People can walk behind a ride's cabin, and this part closes half of its lower rear so that nobody reaches the lifts under the seats. All supports share one flat rear plane. With the cabin's centre line and the hall floor as datum, there is a deck tube with its top at 485 mm, a rail 40 mm high centred at 1,380 mm, an upright 40 mm wide centred at 305 mm, and a corner post 80 mm wide centred at 1,940 mm. A matching part meets it at the centre line, and the upper half of the rail must stay free. It carries no load but an occasional push. Output is 24 a year.

This is a cover, so mass and a clean surface matter more than strength. Flat DC01 sheet of 1.5 mm weighs 1.94 x 0.925 m x 11.8 kg/m² = 21 kg; 3 mm would double that for no use.

The sheet is 1,940 x 925 mm. Its width runs from the centre line to the middle of the corner post, so the outer edge is backed by 40 mm of steel. Its top edge ends on the rail's middle, leaving 20 mm free above. The bottom edge laps the deck tube by 30 mm, enough for a row of short welds.

It is laser cut, with corners eased to 3 mm and no folds or holes. Between the upright and the corner post a large flat field is unsupported. It can drum when the ride moves, which I accept for a plain sheet.

Left loose, the edge at the centre line is a weak spot. Nothing backs it between deck tube and rail, and it stands 285 mm out from the upright. A push of 100 N bends a strip some 570 mm wide (I = 570 x 1.5³ / 12 = 160 mm⁴) by 100 x 285³ / (3 x 210,000 x 160) = 23 mm, which lets fingers in. So the two halves are joined along this seam by butt welds 50 mm long, one every 100 mm, ground flush before painting. The push then meets a sheet that spans 570 mm between the two uprights. Both edges give way together, by 100 x 570³ / (48 x 210,000 x 160) = 11 mm, and no gap opens. The welds fill half the seam and see (100 x 570 / 4) / (285 x 1.5² / 6) = 133 N/mm², just under the 140 at which DC01 may yield; welds of 20 mm would see 333.

The sheet also guards only what lies above the deck. The deck tube's underside is 335 mm above the floor when the cabin is parked and about 835 mm when the lifts are out by their full 500 mm, and there the lifts can still be reached. No sheet on the cabin can close that gap. So I ask the designer of the hall's fencing for a fence 1.2 m behind the parked cabin, 1.8 m high above the floor that people stand on, with both ends closed off so that nobody walks round it. Its gate needs a switch in the ride's stop circuit, so that opening it stops the ride. The distance keeps the moving cabin out of arm's reach: at a tilt of 8.5 degrees, where the ride stops itself, the cabin's top, 2,330 mm above its pivot, swings back by 2,330 x sin 8.5° = 344 mm, and an arm reaches 850 mm through the fence, which makes 1,194 mm. Over the top it reaches 800 mm; over a fence of 1.4 m it would reach 1,100 (ISO 13857), and so touch the cabin. The ride must not run before this fence stands.

The model below is the plain sheet; the seam welds are made once both halves are on the cabin.

The model, in CadQuery:

```python
"""Rear lower skin, drawn lying flat: x runs across the cabin, y along its height.

The origin is the middle of the face that lies on the supports, 970 from the cabin's centre line and 917.5 above the hall floor.
The edge at the centre line is butt-welded to the matching half, 50 in every 100, and ground flush.
"""

import cadquery as cq

SILL = (80, 100, 3)
TIER = (40, 60, 3)
DECK_TOP = 485
WALL_X = 1900  # the inner face of the side wall's frame
OUTER_SKIN = 1.5
FLOORS = [490, 830, 1115, 1400]

SILL_X = WALL_X + SILL[0] / 2
REAR_LOWER = (SILL_X, FLOORS[-1] - TIER[0] / 2 - DECK_TOP + 30)


def flat_sheet(width, high, thick):
    return (
        cq.Workplane("XY")
        .box(width, high, thick, centered=(True, True, False))
        .edges("|Z")
        .fillet(3)
    )


result = flat_sheet(*REAR_LOWER, OUTER_SKIN)
```
